- Two of these, side by side, curl the middle joint of a prosthetic finger when its knuckle turns.
- Datum: knuckle axis, finger straight, X along it, Z to its back. One end turns on a 3 mm stub at (4.2, 2.8), the other on a 2 mm pin at (43.9, -4.1).
- Hinge pins of 3 mm cross the link's plane at (0, 0) and (41, 0). Stay clear of them through 90° of curl.
- Each link runs in a channel 1.6 mm wide.
- Load: 170 N pull when the finger is forced open, and allow the same as a push from a knock on its back.
- Play at the pins shows at the fingertip.
- 480 a year, in a hand that sees damp.

At 480 a year, a flat strip with two eyes is a laser job. I cut it from 1.2 mm stainless 304, which leaves 0.4 mm of side play in the channel, and ream the eyes afterwards so that they have only 0.05 mm on their pins.

The pins lie 40.3 mm apart. The strip is 2.5 mm wide: where it passes the hinge pins, its middle is at least 3.47 mm from their centres, so 0.7 mm stays free.

The eyes are 5.2 and 4.2 mm across, with 1.08 mm of metal round each hole. There 170 N gives 170 / (2 x 1.08 x 1.2) = 66 MPa.

Pushed, the link could buckle sideways. For this section and length that takes about 420 N, so the 170 N knock leaves a margin of more than two.

CAD program (FreeCAD, mm):

```python
"""Finger link, drawn flat: origin at the centre of the eye for the 3 mm stub, X toward the eye for the 2 mm pin, Z through the thickness."""

import math
import FreeCAD as App
import Part
from FreeCAD import Vector

PHALANX = 41
LINK_ROOT = (4.2, 2.8)
LINK_TIP = (3, -4)
LINK_REST = 2
LINK_T = 1.2
LINK_STUB = 3
LINK_PIN = 2


def polar(r, angle, at=(0, 0)):
    return at[0] + r * math.cos(math.radians(angle)), at[1] + r * math.sin(math.radians(angle))


def bent(point, angle):
    """A point (x, z) of a digit, flexed toward the palm."""
    return polar(math.hypot(*point), math.degrees(math.atan2(point[1], point[0])) - angle)


LINK_LENGTH = round(math.dist(LINK_ROOT, (PHALANX + bent(LINK_TIP, LINK_REST)[0], bent(LINK_TIP, LINK_REST)[1])), 1)

# where the sides of the bar run into the two eyes
root_x = math.sqrt(2.6**2 - 1.25**2)
tip_x = LINK_LENGTH - math.sqrt(2.1**2 - 1.25**2)

a = Vector(root_x, -1.25, 0)
b = Vector(tip_x, -1.25, 0)
c = Vector(tip_x, 1.25, 0)
d = Vector(root_x, 1.25, 0)
profile = Part.Wire([
    Part.makeLine(a, b),
    Part.Arc(b, Vector(LINK_LENGTH + 2.1, 0, 0), c).toShape(),
    Part.makeLine(c, d),
    Part.Arc(d, Vector(-2.6, 0, 0), a).toShape(),
])
link = Part.Face(profile).extrude(Vector(0, 0, LINK_T))

pin_hole = Part.makeCylinder(LINK_PIN / 2 + 0.025, LINK_T + 2, Vector(LINK_LENGTH, 0, -1))
stub_hole = Part.makeCylinder(LINK_STUB / 2 + 0.025, LINK_T + 2, Vector(0, 0, -1))
link = link.cut(pin_hole).cut(stub_hole)

result = link
Part.show(result)
```
